Between the two last joints of a 10 kg robot arm sits this body, which swings in a fork 72 mm wide and open 77 mm behind the bending axis. From where that axis (y) meets the hand's axis (x, forward), it is driven at y = −31 by a reducer hub 62 mm across, with six M5 threads on a 26 mm circle and two 5 mm dowels on 54; at y = 27 to 34 it runs on a bearing of 37 mm outside diameter, under which a lead sleeve's 37 mm flange rests at y = 23. The trunnion that carries this bearing is 40 mm across where it stands out of the far cheek, to y = 34.8; the same cheek has a 6 mm hole at x = 48 for the pin that sets the joint's zero. At x = 86 it carries the last drive, on a 64 mm spigot and eight M3 screws on a 77 mm circle, whose 40 mm square motor reaches back inside to x = 8; the peak torque is 57 N m, and 400 are built a year.

The motor fills the inside, so the body is a shell round it: a cored A356 sand casting, light at the end of the arm, with bores and faces milled. In the fork it is 68 mm wide, 2 mm clear of each cheek, and its back is a half round of 47 mm radius that swings free in the fork. Round the bearing a side left as cast would be only 0.8 mm clear of the trunnion, and sand can stray by about 1 mm, so some bodies would rub. I therefore mill a 42 mm spot face round the bearing's bore, 1 mm deep to y = 33, which leaves 1.8 mm. The bearing stands 1 mm out of it, and the bore still holds 5.5 of its 7 mm below the chamfer.

The reducer's screws can only be reached from the opposite side. I bore 9.5 mm ways for them through the bearing's seat, all within its 37 mm bore, down to a 4.5 mm web at the hub. They are driven before the motor goes in. A 3 mm deep pilot centres the hub, and the two dowels stop the joint from slipping in a crash.

The bearing bore runs on to the shoulder for the lead sleeve, with a small dowel hole to clock it. The front opens to a 92 mm round face. A 6 mm reamed hole in the far side takes a pin for setting the joint's zero.

The part in build123d (millimetres):

```python
"""Wrist body. Forward is -x here, and y is as in the brief; J5 is the bending joint."""

import math
from functools import cache
from typing import NamedTuple
from build123d import *

PITCH = {3: 0.5, 4: 0.7, 5: 0.8, 6: 1, 8: 1.25, 10: 1.5, 12: 1.75}
CLEARANCE = {3: 3.4, 4: 4.5, 5: 5.5, 6: 6.6, 8: 9, 10: 11, 12: 13.5, 16: 18}
HEAD = {3: 5.5, 4: 7, 5: 8.5, 6: 10, 8: 13, 10: 16, 12: 18}
STOCK = 3
LEAD = 0.8
SLIP = 0.02
DOWEL_L = {2.5: 6, 5: 10, 6: 16, 8: 20, 10: 24}
WRIST_PLAY = 0.05
ZERO_PIN = 6


class Holes(NamedTuple):
    way: str
    level: float
    places: list
    d: float
    depth: float
    tap: int = 0
    thread: float = 0
    sink: tuple = ()
    reamed: bool = False


class Seat(NamedTuple):
    way: str
    level: float
    centre: tuple
    d: float
    depth: float
    lead: float = LEAD


class Flat(NamedTuple):
    way: str
    level: float
    centre: tuple
    size: tuple
    height: float = 2 * STOCK
    corner: float = 0
    turn: float = 0


def tapped(way, level, places, m, thread, through=False, fine=0):
    pitch = fine or PITCH[m]
    return Holes(way, level, places, m - pitch, thread + (0 if through else 3 * pitch), m, thread)


def clear(way, level, places, m, depth, sink=()):
    return Holes(way, level, places, CLEARANCE[m], depth, sink=sink)


def dowelled(way, level, places, d, play=0):
    """Reamed for half of a dowel's length."""
    return Holes(way, level, places, d + play, DOWEL_L[d] / 2 + LEAD, reamed=True)


def polar(r, angle, centre=(0, 0)):
    return centre[0] + r * math.cos(math.radians(angle)), centre[1] + r * math.sin(math.radians(angle))


def ring(d, count, start=0, centre=(0, 0)):
    return [polar(d / 2, start + k * 360 / count, centre) for k in range(count)]


def grid(w, h, centre=(0, 0)):
    return [(centre[0] + i * w / 2, centre[1] + j * h / 2) for i, j in ((1, 1), (-1, 1), (-1, -1), (1, -1))]


def slanted(along, across, angle, origin=(0, 0)):
    """A place along and across a line that leaves origin at angle."""
    return polar(across, angle + 90, polar(along, angle, origin))


FLAT_HUB = 62
FLAT_OUT = 31
FLAT_BOLTS = ring(77, 8, 22.5)
FLAT_INNER = ring(26, 6)
FLAT_PINS = ring(54, 2, 90)
FLAT_PIN = 5
INNER_SCREW = 5
SIDE_Y = 62
J5_ZERO_R = 48  # the far cheek's hole and the wrist's are in line at J5 = 0
WRIST_FACE_X = -86
WRIST_Y = 34
RING_SPIGOT = 64
WRIST_ROWS = [(x, z0, z1, -w, w, f, 0) for x, z0, z1, w, f in (
    (0, -47, 47, 34, 0.8), (-25, -54, 46, 34, 0.75), (-48, -51, 45.5, 34, 0.6), (-68, -47.5, 45.5, 35, 0.3), (-79, -46.5, 46, 44, 0.03), (-89, -46, 46, 46, 0))]
WRIST_ROOM = [(x, -h, h, -22, 23, f, 0) for x, h, f in ((0, 38, 0.8), (-40, 38, 0.8), (-62, 32, 0.8), (-76, 23, 0.8), (-92, 23, 0.8))]
WRIST_BEARING = (25, 37, 7)  # 6805-2RS
J5_OUT_Y = FLAT_OUT - SIDE_Y
WRIST_FACE = Flat("-X", WRIST_FACE_X, (0, 0), (100, 100))
WRIST_MOUTH = Seat("-X", WRIST_FACE_X, (0, 0), RING_SPIGOT, 4, 0.5)
WRIST_HOLES = tapped("-X", WRIST_FACE_X, FLAT_BOLTS, 3, 10)
WRIST_HUB_SEAT = Seat("-Y", -WRIST_Y, (0, 0), FLAT_HUB, WRIST_Y + J5_OUT_Y, 0.5)
SLEEVE_Y = (23, 26, 78)
SLEEVE_BOSS = 46
SLEEVE_BOSS_Y = 20
SLEEVE_CORE = 20
WRIST_SPOT = Seat("+Y", WRIST_Y, (0, 0), 42, 1, 0)  # keeps the cast side clear of the trunnion
WRIST_FAR_SEAT = Seat("+Y", WRIST_Y - WRIST_SPOT.depth, (0, 0), WRIST_BEARING[1] + SLIP, WRIST_Y - WRIST_SPOT.depth - SLEEVE_Y[0], 0.5)
WRIST_SCREW_WAYS = Holes("+Y", SLEEVE_Y[0], FLAT_INNER, HEAD[INNER_SCREW] + 1, 49.5)
SLEEVE_DOWEL = dowelled("+Y", SLEEVE_Y[0], [polar(15.5, 30)], 2.5)
WRIST_BOLTS = clear("-Y", J5_OUT_Y, FLAT_INNER, INNER_SCREW, 4.5)
WRIST_DOWELS = dowelled("-Y", J5_OUT_Y, FLAT_PINS, FLAT_PIN, WRIST_PLAY)  # they keep the wrist from slipping on the J5 output screws
WRIST_ZERO = Holes("+Y", WRIST_Y, [(-J5_ZERO_R, 0)], ZERO_PIN, 7, reamed=True)
WAYS = {"+X": Vector(1, 0, 0), "-X": Vector(-1, 0, 0), "+Y": Vector(0, 1, 0), "-Y": Vector(0, -1, 0), "+Z": Vector(0, 0, 1), "-Z": Vector(0, 0, -1)}
UP = (Align.CENTER, Align.CENTER, Align.MIN)


def spot(way, level, place):
    u, v = place
    return Vector({"X": (level, u, v), "Y": (u, level, v), "Z": (u, v, level)}[way[-1]])


def facing(way, level, place=(0, 0), clock=0):
    """The place on a face whose z looks along way; clock turns its x from the first of the face's coordinates to the second."""
    return Plane(spot(way, level, place), spot(way, 0, polar(1, clock)), WAYS[way]).location


def outline(corners, to_space, inset=0):
    """A closed outline through corners (u, v) or (u, v, radius), moved in by inset."""
    points = [complex(*c[:2]) for c in corners]
    sense = math.copysign(1, sum((a.conjugate() * b).imag for a, b in zip(points, points[1:] + points[:1])))
    runs = []
    for k, corner in enumerate(corners):
        a, b = points[k] - points[k - 1], points[(k + 1) % len(points)] - points[k]
        a, b = a / abs(a), b / abs(b)
        turn = math.atan2((b / a).imag, (b / a).real)
        tip = points[k] + inset * sense * 1j * (a + b) / (1 + math.cos(turn))
        r = max(corner[2] - inset * sense * math.copysign(1, turn), 0.5) if len(corner) > 2 else 0
        reach = r * math.tan(abs(turn) / 2)
        crest = tip + (b - a) / abs(b - a) * r * (1 / math.cos(turn / 2) - 1) if r else tip
        runs.append([to_space((p.real, p.imag)) for p in (tip - a * reach, crest, tip + b * reach)])
    edges = []
    for before, run in zip(runs[-1:] + runs, runs):
        if (run[0] - before[2]).length > 1e-6:
            edges.append(Edge.make_line(before[2], run[0]))
        if (run[2] - run[0]).length > 1e-6:
            edges.append(Edge.make_three_point_arc(*run))
    return Face(Wire(edges))


def sketch(way, level, corners, inset=0):
    return outline(corners, lambda place: spot(way, level, place), inset)


def oblong(size, centre=(0, 0), corner=0, turn=0):
    places = [slanted(*p, turn, centre) for p in grid(*size)] if turn else grid(*size, centre)
    return [(*p, corner) if corner else p for p in places]


def prism(way, level, corners, height, mode=Mode.ADD, taper=0, inset=0):
    face = sketch(way, level, corners, inset)
    face = face if face.normal_at().dot(WAYS[way]) > 0 else -face
    return extrude(face, height, taper=taper, mode=mode)


def barrel(way, level, places, d, height, mode=Mode.ADD):
    with Locations(*(facing(way, level, place) for place in places)):
        Cylinder(d / 2, height, align=UP, mode=mode)


def machine(*features):
    """Cuts flats, seats and holes."""
    for f in features:
        if isinstance(f, Flat):
            prism(f.way, f.level, oblong(f.size, f.centre, f.corner, f.turn), f.height, Mode.SUBTRACT)
            continue
        if isinstance(f, Seat):
            r, places = f.d / 2, [f.centre]
            shape = [(0, 0.5), (r + f.lead, 0.5), *([(r + f.lead, 0), (r, -f.lead)] if f.lead else []), (r, -f.depth), (0, -f.depth)]
        else:
            places, top = f.places, -f.sink[1] if f.sink else 0
            steps = [*([(f.sink[0], 8, top)] if f.sink else []), *([(f.tap, top, -f.thread)] if f.tap else [])]
            if not f.tap or f.depth > f.thread:
                steps.append((f.d, -f.thread or top, -f.depth))
            shape = [(0, steps[0][1]), *((d / 2, z) for d, *ends in steps for z in ends), (0, steps[-1][2])]
        cutter = Solid.revolve(outline(shape, lambda p: Vector(p[0], 0, p[1])), 360, Axis.Z)
        with Locations(*(facing(f.way, f.level, place) for place in places)):
            add(cutter, mode=Mode.SUBTRACT)


def quarters(axis, row, lean):
    """The four curves of a row's section; both sides lean in from y = 0 by the draft."""
    level, u0, u1, y0, y1, full, crown = row
    a, b, c = 0.331 + 0.669 * full, 0.866 + 0.134 * full, 0.631 + 0.369 * full
    poles = [(1, 0), (1, a), (b, c), (c, b), (a, 1), (0, 1)]
    curves = []
    for u, y, step in ((u1, y1, 1), (u0, y1, -1), (u0, y0, 1), (u1, y0, -1)):
        points = [(crown + p * (u - crown - math.copysign(lean * q * abs(y), u - crown)), q * y) for p, q in poles[::step]]
        curves.append(Edge.make_bezier(*(Vector(level, v, w) if axis == "X" else Vector(w, v, level) for w, v in points)))
    return curves


def even(rows, count):
    """Rows at even steps, on curves that pass through the given ones and never overshoot them."""
    steps = [math.hypot(b[0] - a[0], max(abs(v - u) for u, v in zip(a[1:5], b[1:5])), 60 * (b[5] - a[5])) for a, b in zip(rows, rows[1:])]
    rates = [[(v - u) / h for u, v in zip(a, b)] for a, b, h in zip(rows, rows[1:], steps)]
    slopes = [rates[0], *([2 * p * q / (p + q) if p * q > 0 else 0 for p, q in zip(a, b)] for a, b in zip(rates, rates[1:])), rates[-1]]
    for i in range(count):
        s, k = i * sum(steps) / (count - 1), 0
        while k < len(steps) - 1 and s > steps[k]:
            s, k = s - steps[k], k + 1
        t, h = s / steps[k], steps[k]
        yield [(1 + 2 * t) * (1 - t) ** 2 * a + t * (1 - t) ** 2 * h * p + t * t * (3 - 2 * t) * b + t * t * (t - 1) * h * q
               for a, b, p, q in zip(rows[k], rows[k + 1], slopes[k], slopes[k + 1])]


def body(axis, rows, angle=1.2, count=16, nose=0):
    """A smooth solid through rows; nose closes the first row with a half turn about y, toward that side."""
    lean = math.tan(math.radians(angle))
    solid = Solid.make_loft([Wire(quarters(axis, row, lean)) for row in even(rows, count)])
    if not nose:
        return solid
    first, *_, last = quarters(axis, rows[0], lean)
    half = Face(Wire([last, first, Edge.make_line(first @ 1, last @ 0)]))
    return solid.fuse(Solid.revolve(half, 180, Axis((rows[0][0], 0, 0), (0, nose, 0))))


@cache
def wrist_skin():
    return body("X", WRIST_ROWS, 1.2, 14, 1)


@cache
def wrist_room():
    with BuildPart() as part:
        add(body("X", WRIST_ROOM, 0, 10, 1))
        barrel("+Y", SLEEVE_BOSS_Y, [(0, 0)], SLEEVE_BOSS, WRIST_Y - SLEEVE_BOSS_Y, Mode.SUBTRACT)
        barrel("+Y", 10, [(0, 0)], SLEEVE_CORE, WRIST_Y - 9)
    return part.part


with BuildPart() as part:
    add(wrist_skin())
    add(wrist_room(), mode=Mode.SUBTRACT)
    machine(WRIST_FACE, WRIST_MOUTH, WRIST_HOLES, WRIST_HUB_SEAT, WRIST_BOLTS, WRIST_DOWELS, WRIST_ZERO)
    machine(WRIST_SPOT, WRIST_FAR_SEAT, WRIST_SCREW_WAYS, SLEEVE_DOWEL)

result = part.part
```
